- Carries one spare seedling mat, 580 x 280 x 25 mm and 6 kg wet, beside the bonnet of a rice transplanter.
- Held only along its inner long side, by two upright tubes of 28 mm diameter, 280 mm apart. Datum: the plane that touches the tubes' outer sides, midway between them, at the shelf's seat height.
- Each tube has a level cross hole for an M6 bolt, 15 mm above the datum.
- The next shelf is 182 mm higher; the mat is slid in and lifted out by hand.
- One shelf per machine also takes a small end stop: two M4 screws, 66 and 142 mm outboard of the datum and 274 mm from the middle.
- Water drips from the mat; sun, shaking.
- 600 a year, all alike, usable on either side of the machine.

Six hundred identical trays justify one mould, and PP stands water and knocks. Plain PP turns brittle in the sun, so it must be a UV-stabilised grade. The tray is 322 x 590 mm with 3 mm walls, which leaves 584 mm inside for the 580 mm mat. With the end stop only about 560 mm remain, too little for a whole mat. Ribs and rims have 0.6 degrees of draft.

Being held on one side decides the rest. The 60 N mat acts 161 mm out. The bolts pull 15 mm above the floor while the rim bears on the tubes 26 mm below it, so they share 60 x 161 / 41 = 236 N. Two cheeks, 29 mm apart, straddle each tube and stop the tray from twisting. Two deep ribs run outward in line with the inner cheeks. They taper from 26 mm to 5 mm, as the bending does.

The end walls dip to 9 mm, which bares the upper 19 mm of the mat's end to the hands over about half its width; fingers get under it from below, through three openings that also let water out. These openings end 160 mm out, while the loaded tray leans outward: with them alone, one degree of lean would keep water 2.8 mm deep along the outer wall, 159 mm further out. Three 8 mm drain holes, 304 mm out and in line with the openings, reach to 11 mm from that wall and leave 0.2 mm. Bolt and stop holes are drilled after moulding, in every shelf, so there is only one kind.

CAD program (FreeCAD, mm):

```python
"""Shelf."""

import math
import FreeCAD as App
import Part
from FreeCAD import Vector

PX, PY, PZ = Vector(1, 0, 0), Vector(0, 1, 0), Vector(0, 0, 1)


def both(size):
    return (-size, size)


CLEAR = {3: 3.4, 4: 4.5, 5: 5.5, 6: 6.6, 8: 9, 10: 11, 12: 13.5}  # ISO 273 medium
RACK_FRONT = -390
RACK_REAR = -110
RACK_TUBE = (28, 2, 50)
RACK_MID = (RACK_FRONT + RACK_REAR) / 2
SHELF_WIDE, SHELF_LONG, SHELF_WALL, SHELF_UP, SHELF_DOWN, SHELF_BOLT_Z = 322, 590, 3, 28, 26, 15
MAT_STOP_Y = -274
MAT_STOP_SCREWS = (66, 142)


def oblong(x0, x1, y0, y1, r=0, z=0):
    """A rectangular wire at height z, with corners of radius r."""
    if not r:
        corners = [Vector(x0, y0, z), Vector(x1, y0, z), Vector(x1, y1, z), Vector(x0, y1, z)]
        return Part.makePolygon(corners + corners[:1])
    k = r * (1 - math.sqrt(0.5))
    p = [
        Vector(x0 + r, y0, z), Vector(x1 - r, y0, z), Vector(x1, y0 + r, z), Vector(x1, y1 - r, z),
        Vector(x1 - r, y1, z), Vector(x0 + r, y1, z), Vector(x0, y1 - r, z), Vector(x0, y0 + r, z),
    ]
    mids = [Vector(x1 - k, y0 + k, z), Vector(x1 - k, y1 - k, z), Vector(x0 + k, y1 - k, z), Vector(x0 + k, y0 + k, z)]
    edges = []
    for i, mid in enumerate(mids):
        a, b, c = p[2 * i], p[2 * i + 1], p[(2 * i + 2) % 8]
        edges += [Part.LineSegment(a, b).toShape(), Part.Arc(b, mid, c).toShape()]
    return Part.Wire(edges)


def slab(x0, x1, y0, y1, z0, z1, r=0, draft=0):
    """A slab from z0 to z1, narrowing by the draft."""
    base = oblong(x0, x1, y0, y1, r, z0)
    if not draft:
        return Part.Face(base).extrude(Vector(0, 0, z1 - z0))
    d = abs(z1 - z0) * math.tan(math.radians(draft))
    end = oblong(x0 + d, x1 - d, y0 + d, y1 - d, r - d if r else 0, z1)
    return Part.makeLoft([base, end], True, True)


def across(points):
    """A prism through corners (x, z), along the whole shelf."""
    corners = [Vector(x, -400, z) for x, z in points]
    return Part.Face(Part.makePolygon(corners + corners[:1])).extrude(Vector(0, 800, 0))


drilled = True

half, w, lean = SHELF_LONG / 2, SHELF_WALL, 0.6
rims = []
for top in (SHELF_UP, -SHELF_DOWN):
    rim = slab(0, SHELF_WIDE, -half, half, 0, top, 24, lean)
    rim = rim.cut(slab(w, SHELF_WIDE - w, w - half, half - w, 0, top, 21, -lean))
    cheeks = []
    for y in both(RACK_MID - RACK_FRONT):
        for cheek in both(RACK_TUBE[0] / 2 + 2):
            cheeks.append(slab(-26, 1.5, y + cheek - w / 2, y + cheek + w / 2, 0, top, draft=lean))
    rims.append(rim.multiFuse(cheeks).removeSplitter())
shelf = rims[0].fuse(rims[1]).removeSplitter()

ribs = []
for y in both(RACK_MID - RACK_FRONT - RACK_TUBE[0] / 2 - 2):  # the ribs that carry a mat to the posts
    ribs.append(slab(1.5, SHELF_WIDE - 1.5, y - w / 2, y + w / 2, 0, -SHELF_DOWN, draft=lean))
for x in range(190, 290, 24):
    ribs.append(slab(x, x + w, 1.5 - half, half - 1.5, 0, -16, draft=lean))
shelf = shelf.multiFuse(ribs).removeSplitter()

shelf = shelf.cut(across([(96, SHELF_UP + 1), (112, 9), (236, 9), (252, SHELF_UP + 1)]))
shelf = shelf.cut(across([(70, -SHELF_DOWN - 1), (176, -14), (182, -14), (SHELF_WIDE + 1, -5), (SHELF_WIDE + 1, -SHELF_DOWN - 1)]))
shelf = shelf.fuse(slab(1.5, SHELF_WIDE - 1.5, 1.5 - half, half - 1.5, 0, w, 22.5)).removeSplitter()

cuts = []
for y in (-195, 0, 195):
    cuts.append(slab(50, 160, y - 60, y + 60, -1, w + 1, 20))
    cuts.append(Part.makeCylinder(4, w + 2, Vector(304, y, -1), PZ))  # drains the outer side, to which a loaded tray leans
if drilled:
    for y in both(RACK_MID - RACK_FRONT):
        cuts.append(Part.makeCylinder(CLEAR[6] / 2, 2 * w + 1, Vector(-1, y, SHELF_BOLT_Z), PX))
    for x in MAT_STOP_SCREWS:
        cuts.append(Part.makeCylinder(CLEAR[4] / 2, 100, Vector(x, MAT_STOP_Y, -50), PZ))
for tool in cuts:
    shelf = shelf.cut(tool)

result = shelf.removeSplitter()
Part.show(result)
```
